Once a turn, a reflective infrared sensor has to recognise the zero position of a belt-driven turntable. It looks down at the pulley's upper face at radius 24.3, from 1.9 mm above it. The pulley is bright aluminium, 50.4 mm across its teeth, with a 32 mm hub rising from that face. Design the target that goes on the face. A fixed plate passes 0.9 mm above the pulley, out to radius 20.7, and three ears on it reach radius 26.2; the sensor looks down between two of them. The belt's back runs at radius 25.8, and up to radius 27.5 there is free room. It turns at 20 rpm, in a closed housing with a little powder. We need 300 a year.

The bright pulley can serve as one of the two signals, so the target only has to be dark everywhere except at zero. It is a ring of 0.46 mm stainless 304 shim stock, which leaves 0.44 mm under the fixed plate. Laser cutting needs no tooling. The top is painted matt carbon black, which stays dark in infrared, where some black finishes don't.

A notch 4 mm wide runs in from the rim to radius 22.3, past the sensor's track at 24.3, and bares the aluminium. At that radius 4 mm is 9.4° of turn, and the controller can take one edge of it as zero.

The 32.5 mm hole centres the ring on the hub. Glue holds it to the pulley's face, since nothing else keeps it from turning there and taking the zero with it. Its outside is 53.5 mm, 0.9 mm beyond the belt's back, so it also closes the belt's track on that side.

The part in CadQuery (millimetres):

```python
"""Index disc."""

import cadquery as cq

SHIM_T = 0.46  # the disc's thickness, a stock size of shim
TABLE_HUB_D = 32
INDEX_DISC_D, INDEX_R, INDEX_NOTCH = 53.5, 24.3, 4  # the disc is matt black; its notch bares the bright pulley

disc = (
    cq.Workplane("XY")
    .circle(INDEX_DISC_D / 2)
    .circle(TABLE_HUB_D / 2 + 0.25)
    .extrude(SHIM_T)
)
notch = (
    cq.Workplane("XY")
    .center(-INDEX_DISC_D / 2, 0)
    .rect(INDEX_DISC_D - 2 * INDEX_R + INDEX_NOTCH, INDEX_NOTCH)
    .extrude(SHIM_T)
)

result = disc.cut(notch)
```
